- Each finger of a prosthetic hand is opened by a spring in its tip. This piece passes the spring's push to the return cord.
- Datum: floor of the spring's well, measured up the well.
- Well: 5.1 mm across, mouth at 23.4 mm. A rubber pad closes it, with a recess of 3.5 mm for the knot.
- Compression spring: 4.7 mm outside, 0.5 mm wire; 22.2 mm long with the finger straight.
- Cord: 0.6 mm braid, comes up through the spring and ends in a knot on top.
- Bending the finger draws the piece 10.4 mm down the well.
- Spring force: up to 8 N.
- The knot is retied in service.
- 400 a year, four per hand.

With the finger straight, the spring ends 1.2 mm below the mouth of the well. The head is therefore 1 mm thick and stays 0.2 mm under the rubber pad.

The head has the spring's own outside, 4.7 mm, so it covers the whole end coil and still has 0.2 mm all round in the well. Below it, a nose of 3.3 mm reaches 2 mm into the spring, whose inside is 3.7 mm. That keeps the two in line while they travel.

A 0.8 mm hole lets the 0.6 mm cord through and stops its knot. The cord can be drawn out and tied again.

Eight newtons ask nothing of the material. Brass is chosen because it turns cleanly at this size and does not rust. The piece is turned from rod, then tumbled to take the edge off the hole where the cord bears.

The part in FreeCAD (millimetres):

```python
"""Cord ferrule. z runs up the well from the underside of the head, which lies on the spring: 22.2 mm above the well's floor with the finger straight."""

import FreeCAD as App
import Part
from FreeCAD import Vector

WELL_PLAY = 0.4
FINGER_SPRING = {"wire": 0.5, "outer": 4.7}
FERRULE_HEAD = 1
FERRULE_NOSE = 2
FERRULE_BORE = 0.8


def ferrule_profile(spring):
    hole, nose, head = FERRULE_BORE / 2, (spring["outer"] - WELL_PLAY) / 2 - spring["wire"], spring["outer"] / 2
    return [(hole, -FERRULE_NOSE), (nose, -FERRULE_NOSE), (nose, 0), (head, 0), (head, FERRULE_HEAD), (hole, FERRULE_HEAD)]


profile = ferrule_profile(FINGER_SPRING)

points = [Vector(x, 0, z) for x, z in profile]
face = Part.Face(Part.makePolygon(points + points[:1]))
piece = face.revolve(Vector(0, 0, 0), Vector(0, 0, 1), 360)

result = piece
Part.show(result)
```
